- Joins two folding propeller blades to a small outrunner motor.
- Datum: rotor axis, z up from the top of the bell.
- Bell: two M1.6 threads at (0, ±5.2) in a top 1.7 thick; a 1.5 shaft stands up through the middle.
- Blades: they pivot at (±5.4, 0); eyes 6 across, bore 3.25, 1.9 thick, free to turn.
- A tie bar, 6 wide, lies over the blades with its underside at z 4.1; a block in its middle, 3.7 x 6, reaches down to z 1.9. It has a socket 3.04 across and 0.7 deep over each pivot, and a 1.4 thread-forming screw passes down through each.
- Loads at 12,800 rpm: each blade pulls outward with 50 N; drive torque 11 N mm.
- Outdoors, 400,000 a year.

The blades' pull sets the design. I mould the pivots as posts 3 mm across, in one piece with the seat, from 30 % glass-filled nylon. Even if a post had to stand alone, 50 N at 1.1 mm above its root would give 21 MPa in the section left round the screw hole. In fact its tip enters the tie bar, so the two opposite pulls meet there. The root is rounded with 0.25 mm and the tip has a lead-in.

The raised bar under the blades is 1.9 mm high. That leaves 2.2 mm up to the tie bar, so a 1.9 mm eye turns with 0.3 mm of play.

A diamond-shaped plate reaches out to the bell's threads. It is 0.85 mm thick under the screw heads, so a 2.5 mm screw goes 1.65 mm into the 1.7 mm top. Everything draws upward, and the mould needs no slides.

The model, in build123d:

```python
"""Hub seat."""

import functools
from build123d import *

SIDES = (1, -1)
SMALL_PILOT = 1.1
MOTOR_SHAFT = 1.5
MOTOR_THREAD = 1.6
PIN_X = 5.4
HUB_SCREW_Y = 5.2
BAR_WIDTH = 6
SEAT_PLATE = 0.85
SEAT_THICK = 1.9
SEAT_TIP_Y = 8
BLADE_GAP = 2.2
BLADE_POST = 3
POST_IN_BAR = 0.7
BAR_Z = SEAT_THICK + BLADE_GAP


def facing_up(wire):
    face = Face(wire)
    return face if face.normal_at().Z > 0 else -face


def corners_rounded(face, points):
    for x, y, *r in points:
        if r and r[0] > 0:
            face = face.fillet_2d(r[0], [face.vertices().sort_by_distance((x, y, 0))[0]])
    return face


def polygon(points, side=1):
    """Corners (x, y) or (x, y, radius); side -1 gives the left-hand one."""
    points = [(side * x, *rest) for x, *rest in points]
    turn = sum(a[0] * b[1] - b[0] * a[1] for a, b in zip(points, points[1:] + points[:1]))
    return corners_rounded(Face(Wire.make_polygon([p[:2] for p in (points if turn > 0 else points[::-1])])), points)


def both(half):
    return [*half, *((-x, *rest) for x, *rest in half[::-1])]


def disc(d, x=0, y=0):
    return Face(Wire.make_circle(d / 2, Plane((x, y, 0))))


def shrunk(sketch, by):
    return facing_up(sketch.outer_wire().offset_2d(-by, kind=Kind.INTERSECTION))


def prism(sketch, z0, z1, draft=0.0, on=Plane.XY):
    """The sketch, lying at z0 over the plane, drawn out to z1; with draft it narrows on the way."""
    solid = Solid.extrude(sketch, (0, 0, abs(z1 - z0)))
    if draft:
        solid = solid.draft([f for f in solid.faces() if abs(f.normal_at().Z) < 0.5], Plane.XY, draft)
    return (solid if z1 > z0 else solid.mirror(Plane.XY)).moved(on.offset(z0).location)


def pad(sketch, z0, z1, draft=0.0, on=Plane.XY):
    add(prism(sketch, z0, z1, draft, on))


def pocket(sketch, z0, z1, draft=0.0, on=Plane.XY):
    add(prism(sketch, z0, z1, draft, on), mode=Mode.SUBTRACT)


@functools.cache
def make_hub_seat():
    tip = (0.9, SEAT_TIP_Y, 0.7)
    diamond = polygon(both([(tip[0], -tip[1], tip[2]), (PIN_X + 1.7, -2), (PIN_X + 1.7, 2), tip]))
    with BuildPart() as seat:
        pad(diamond, 0, SEAT_PLATE + 0.25)
        pocket(shrunk(diamond, 0.8), SEAT_PLATE, SEAT_PLATE + 0.25)
        with BuildSketch():
            SlotCenterToCenter(2 * PIN_X, BAR_WIDTH)
        extrude(amount=SEAT_THICK)
        for s in SIDES:
            pocket(disc(3.1, 0, s * HUB_SCREW_Y), SEAT_PLATE, SEAT_THICK)
            pocket(disc(MOTOR_THREAD + 0.2, 0, s * HUB_SCREW_Y), 0, SEAT_PLATE)
            r, top = BLADE_POST / 2, BAR_Z + POST_IN_BAR  # a post with a rounded root and a lead-in
            post = [(0, SEAT_THICK - 0.5), (r + 0.5, SEAT_THICK - 0.5), (r + 0.5, SEAT_THICK), (r, SEAT_THICK, 0.25), (r, top - 0.15), (r - 0.15, top), (0, top)]
            revolve(Pos(s * PIN_X, 0) * Plane.XZ.location * polygon(post), Axis((s * PIN_X, 0, 0), (0, 0, 1)))
            pocket(disc(SMALL_PILOT + 0.1, s * PIN_X), 0, top)
        pocket(disc(MOTOR_SHAFT + 0.1), 0, SEAT_THICK)
    return seat.part


result = make_hub_seat()
```
